- Drives a 100 mm wide abrasive belt from a motor shaft at up to 2,800 rpm. 400 a year.
- Datum: the shaft's shoulder. The shaft is 28 mm in diameter and 60 long, with an 8 x 7 x 50 key standing 3 mm proud. A 2 mm support ring lies on the shoulder; an M10 end screw clamps through a 44 mm washer.
- The belt's middle runs 93 mm from the shoulder.
- A rubber tread, 8 mm thick and 104 wide, is moulded on and brings the outside to 205 mm. Its mould has to centre on bare metal at both ends.
- A guard with a 53 mm bore surrounds the shaft up to 7 mm from the shoulder. The housing wall lies from 13 to 18 mm, with an opening 66 mm high.
- Loads: 500 N of belt pull and 25 N m of peak torque.
- Sparks and steel grit.

The shaft ends 33 mm short of the belt's middle, so the rim has to reach out over its end. That makes a deep cup with a long hub on one side, which is wasteful to cut from solid. I cast it in A356, which also keeps the overhung mass low, then turn it and broach the keyway.

- **Hub:** 59 mm long, ending 1 mm past the shaft, so the washer clamps the hub and not the shaft. The first 31 mm are turned to 50 mm and pass the guard with 1.5 mm all round.
- **Key:** 25 N m at a radius of 14 mm is 1,790 N. On 42 x 3 mm of flank that is 14 MPa.
- **Web:** 12 mm thick and placed over the end of the shaft, where the hub is still supported.
- **Rim:** 189 mm outside for the tread, and 108 wide, which leaves 2 mm bare at each end for the mould. Inside it tapers from 9 to 6 mm toward the open end, about 2 degrees, so the pattern draws.
- **Balance:** the casting is held by its hub, and the bore, the rim's outside and the inside of the cup are turned in one clamping. For that the rim is cast 2 mm thicker inside, with the same taper. Left as cast, the cup can sit 0.5 mm off the bore. Its hollow would hold 5.6 kg of aluminium, so that is 2,800 g mm, or 240 N going round at 2,800 rpm. The 8 mm lip behind the web stays as cast and can still bring 250 g mm. So each pulley is balanced to G 6.3, with its tread on and half a key in the keyway, as is usual for motor shafts. At 2.7 kg that leaves 58 g mm, or 5 N. The web is drilled for it from the hub's side, 70 mm from the axis: a hole 10 mm wide and 8 deep takes away 118 g mm. These holes differ from one pulley to the next, so the model has none.

The model, in CadQuery:

```python
"""Pulley. z = 0 is the belt's middle; the shaft's shoulder lies at z = -93, and the shaft points along +z."""

import cadquery as cq

MOTOR_X = -93
SHAFT_D, SHAFT_L = 28, 60
KEY_W = 8
KEYWAY = 3.3
PULLEY_D, PULLEY_W, PULLEY_HUB = 205, 108, 50
TREAD = 8
HUB_RING = (SHAFT_D + 0.1, 40, 2)  # hardened; it spreads the end bolt's force from the shaft's shoulder over the hub
HUB_Z, HUB_TURNED, HUB_CAST, WEB_Z = (MOTOR_X + HUB_RING[2], MOTOR_X + SHAFT_L + 1), 31, 56, (-46, -34)

rim, bore, hub, boss, half = PULLEY_D / 2 - TREAD, SHAFT_D / 2, PULLEY_HUB / 2, HUB_CAST / 2, PULLEY_W / 2
(start, end), (back, face) = HUB_Z, WEB_Z

# The rim's inside, from the web to the open end, is turned in one clamping with the bore; the casting is 2 thicker there.
profile = (
    cq.Sketch()
    .polygon([
        (bore, start + 1), (bore + 1, start), (hub - 1, start), (hub, start + 1),
        (hub, start + HUB_TURNED), (boss, start + HUB_TURNED), (boss + 0.5, back),
        (rim - 9, back), (rim - 8.5, -half), (rim, -half), (rim, half), (rim - 6, half),
        (rim - 9, face), (boss + 2, face), (boss, end), (bore, end), (bore, start + 1),
    ])
    .vertices(cq.selectors.NearestToPointSelector((boss + 0.5, back, 0))).fillet(5).reset()
    .vertices(cq.selectors.NearestToPointSelector((rim - 9, back, 0))).fillet(4).reset()
    .vertices(cq.selectors.NearestToPointSelector((rim - 9, face, 0))).fillet(6).reset()
)
pulley = cq.Workplane("XZ").placeSketch(profile).revolve(360, (0, 0, 0), (0, 1, 0))

# keyed hub 28, DIN 6885
keyway = (
    cq.Workplane("XY", origin=(0, 0, start))
    .box(bore + KEYWAY, KEY_W, end - start, centered=(False, True, False))
)

# Balanced to G 6.3 with the tread on: holes of 10, up to 8 deep, in the web's back at a radius of 70, where each pulley needs them.
result = pulley.cut(keyway)
```
